- Holds 22 tuned reed plates of an accordion and leads air to each one separately.
- Datum: the middle of its foot, which is screwed to a board over a leather gasket.
- Board ports: two rows of 11 slots, 12 x 6 mm, long side along the block. Pitch 18.5 mm, rows 4.5 mm either side of the centre line.
- Board screws: 3 mm wood screws on the centre line, 108.5 mm either side of the middle, reaching 13 mm into the foot.
- Plates, the same set on both sides: 15.4 mm wide, 2.4 mm thick, 46 down to 26 mm long in steps of 2 mm. They are waxed on, and each needs a flat seat all round.
- Room: 28 mm across, plates included. Over the middle 160 mm, no higher than 57 mm.
- Air at up to 3 kPa must not pass from one chamber to the next.
- 2,000 a year.

Each plate needs its own chamber, and the board's ports already pair them back to back. So the block is one bar of spruce with 11 chambers routed into each side and a 3 mm wall left between. Spruce is light and cuts cleanly.

At 20 mm wide the chambers are 8.5 mm deep, and with plates on both sides it measures 24.8 mm. Chambers are 12 mm wide under 15.4 mm plates, which leaves 1.7 mm of seat at each side and 2 mm at top and bottom for the wax. Between chambers stand 6.5 mm of wood.

The top slopes with the plates, from 57 mm at the tall end to 31 mm at the other, since full height everywhere would be dead weight. Corners have a 2.2 mm radius for the cutter.

Ports run 9 mm up from the foot and so break 3 mm into the chambers. The block is 237 mm long, so the 2 mm screw pilots, 16 mm deep, sit 10 mm from its ends.

CAD program (CadQuery, mm):

```python
"""Long block."""

import cadquery as cq

PITCH = 18.5
ROW_COUNTS = (10, 11, 10)
TREBLE_PLATES = [(46 - 2 * i, 15.4, 2.4) for i in range(11)]
BLOCK_W, BLOCK_END, BLOCK_SCREW, SPLIT = 20, 26, 16, 3
RAIL, SEAT, CHAMBER_W, CHAMBER_R = 4, 2, 12, 2.2
PORT_L = 12
PORT_W = 6
PORT_DEPTH = 9
PORT_Y = (SPLIT + PORT_W) / 2
PILOT = 2


def spaced(count, pitch, middle=0):
    return [middle + (i - (count - 1) / 2) * pitch for i in range(count)]


def ports(count, pitch, x=0, y=0):
    return [(at, y + s * PORT_Y) for at in spaced(count, pitch, x) for s in (-1, 1)]


def block_screws(count, pitch, x=0, y=0):
    return [(at, y) for at in spaced(2, (count - 1) * pitch + 2 * BLOCK_SCREW, x)]


def block_outline(plates):
    half = (len(plates) - 1) * PITCH / 2 + BLOCK_END
    first, last = (plates[i][0] + 2 * RAIL for i in (0, -1))
    rise = (first - last) * BLOCK_END / (2 * (half - BLOCK_END))
    return [(-half, 0), (half, 0), (half, last - rise), (-half, first + rise)]


count = ROW_COUNTS[1]
plates = TREBLE_PLATES[:count]

block = cq.Workplane("XZ").polyline(block_outline(plates)).close().extrude(BLOCK_W / 2, both=True)

for x, plate in zip(spaced(count, PITCH), plates):
    chamber = (
        cq.Workplane("XY")
        .box(CHAMBER_W, BLOCK_W, plate[0] - 2 * SEAT, centered=(True, False, False))
        .edges("|Y")
        .fillet(CHAMBER_R)
        .translate((x, SPLIT / 2, RAIL + SEAT))
    )
    block = block.cut(chamber).cut(chamber.mirror("XZ"))

port_slots = (
    cq.Workplane("XY")
    .pushPoints(ports(count, PITCH))
    .slot2D(PORT_L, PORT_W)
    .extrude(PORT_DEPTH)
)
pilots = (
    cq.Workplane("XY")
    .pushPoints(block_screws(count, PITCH))
    .circle(PILOT / 2)
    .extrude(16)
)

result = block.cut(port_slots).cut(pilots)
```
